The moving plate of a delta robot: six rods hold it, and a tool spindle turns in its middle. Every gram is accelerated at 4 g. Datum: the plane of the six ball centres, on the spindle's axis.

- Balls: three pairs at 120°, 52 mm out, ±43 mm to each side. Their M8 studs screw in sideways; shanks end 12 mm from the pair's middle, and 7 mm collars fill the space from ±31 in to ±24.
- Each ball carries up to 860 N.
- Two bearings, 25 × 37 × 7, with a 5 mm spacer between them, from z −19 to 0. A cap 52 across and 3 thick clamps them from above by three M3 on 44.
- The spindle's 44 mm head turns from z 4 to 8; the 44 mm tool flange from −22 down.
- 150 a year.

Low mass and strong side threads both point to 7075-T6, milled from plate; 150 a year would not justify a forging tool.

The plate is 22 mm thick, with three lobes 48 mm wide that reach out to 63 mm. Their sides are the collars' seats. Each M8 thread is 14 mm deep, 2 mm more than the stud needs. Three slots, 36 × 13 mm, lighten the plate between the hub and the studs.

The bearings reach lower than the plate, so a 42 mm hub runs down to z −21, 1 mm clear of the turning flange. The 37 mm bore is cut in the first set-up and ends on a 2 mm lip. It is 0.2 mm shallower than the bearing stack, so the cap presses on the outer rings and not on the plate. A 53 mm pocket above takes the cap and lets the spindle's head turn inside the plate's thickness.

CAD program (build123d, mm):

```python
"""Platform."""

import math
from functools import cache
from build123d import *

PLATFORM_R = 52
BALL_SPAN = 86
PITCH = {3: 0.5, 4: 0.7, 5: 0.8, 6: 1, 8: 1.25}
TAP_DRILL = {3: 2.5, 4: 3.3, 5: 4.2, 6: 5, 8: 6.8}
DRILL_POINT = 0.3  # times the diameter, 118 degrees
LEAD_IN = 0.5
CAP_THREAD = 7
STUD_STAND = 12
STUD_LENGTH = 19
STUD_SEAT = BALL_SPAN / 2 - STUD_STAND
LOBE_W, LOBE_END, PLATFORM_T, PLATFORM_BLEND = 48, 63, 22, 8
HUB_LOW, PLATFORM_HUB_D, HUB_EDGE = -21, 42, 2
LIGHT_X, LIGHT_SIZE = 35, (13, 36)  # lightening slots
SPINDLE_BEARING, BEARING_LIP, LIP_T, SPACER_H = (25, 37, 7), 33.5, 2, 5  # 6805
CAP_PCD = 44
CAP_POCKET = 53
CAP_GAP = 0.2
BEARING_LOW = HUB_LOW + LIP_T
BEARING_TOP = BEARING_LOW + 2 * SPINDLE_BEARING[2] + SPACER_H
BOTTOM = (Align.CENTER, Align.CENTER, Align.MIN)
TOP = (Align.CENTER, Align.CENTER, Align.MAX)


def polar(r, angle):
    return r * math.cos(math.radians(angle)), r * math.sin(math.radians(angle))


def circle_of(pcd, count, first=0):
    return [polar(pcd / 2, first + k * 360 / count) for k in range(count)]


def turned(point, angle):
    """A point of the plan, turned about the centre."""
    return polar(math.hypot(*point), math.degrees(math.atan2(point[1], point[0])) + angle)


def half_section(*points):
    """A section through (radius, z) points, to revolve about Z."""
    with BuildSketch(Plane.XZ) as section:
        Polygon(*points, align=None)
    return section.sketch


def drilled_depth(d, thread):
    return thread + 3 * PITCH[d]


@cache
def drilled(d, depth):
    """A blind hole, down from z = 0, with the drill's point."""
    with BuildPart() as hole:
        revolve(half_section((0, 0), (d / 2, 0), (d / 2, -depth), (0, -depth - DRILL_POINT * d)), Axis.Z)
    return hole.part


@cache
def tapped(d, thread):
    """A blind tapped hole, down from z = 0."""
    with BuildPart() as hole:
        add(drilled(TAP_DRILL[d], drilled_depth(d, thread)))
        Cylinder(d / 2, thread, align=TOP)
    return hole.part


@cache
def bore(d, depth, both=False):
    """A fitting bore, down from z = 0, with a lead-in at its mouth or at both ends."""
    r, far = d / 2, LEAD_IN if both else 0
    foot = [(r, far - depth), (r + far, -depth)] if both else [(r, -depth)]
    with BuildPart() as hole:
        revolve(half_section((0, 0), (r + LEAD_IN, 0), (r, -LEAD_IN), *foot, (0, -depth)), Axis.Z)
    return hole.part


def pinwheel(*points):
    return [turned(p, a) for a in (0, 120, 240) for p in points]


CAP_HOLES = circle_of(CAP_PCD, 3)
CAP_FLOOR = BEARING_TOP - CAP_GAP
LOBE_CORNERS = pinwheel((LOBE_END, -LOBE_W / 2), (LOBE_END, LOBE_W / 2), polar(LOBE_W / math.sqrt(3), 60))
LOBE_THREAD = STUD_LENGTH - STUD_SEAT + LOBE_W / 2 + 2

with BuildPart() as platform:
    with BuildSketch() as plan:
        Polygon(*LOBE_CORNERS, align=None)
        by_radius = plan.vertices().sort_by_distance((0, 0, 0))
        fillet(by_radius[:3], PLATFORM_BLEND)
        with PolarLocations(LIGHT_X, 3, rotate=True):
            SlotOverall(LIGHT_SIZE[1], LIGHT_SIZE[0], rotation=90, mode=Mode.SUBTRACT)
    extrude(amount=PLATFORM_T / 2, both=True)
    Cylinder(PLATFORM_HUB_D / 2, -HUB_LOW, align=TOP)
    chamfer(platform.edges().sort_by(Axis.Z)[0], HUB_EDGE)
    with Locations((0, 0, CAP_FLOOR)):
        Cylinder(CAP_POCKET / 2, PLATFORM_T, align=BOTTOM, mode=Mode.SUBTRACT)
        add(bore(SPINDLE_BEARING[1], CAP_FLOOR - BEARING_LOW), mode=Mode.SUBTRACT)
        with Locations(*CAP_HOLES):
            add(tapped(3, CAP_THREAD), mode=Mode.SUBTRACT)
    Hole(BEARING_LIP / 2)
    with PolarLocations(PLATFORM_R, 3):
        for turn in (90, -90):
            with Locations(Rot(turn, 0, 0) * Pos(0, 0, LOBE_W / 2)):
                add(tapped(8, LOBE_THREAD), mode=Mode.SUBTRACT)

result = platform.part
```
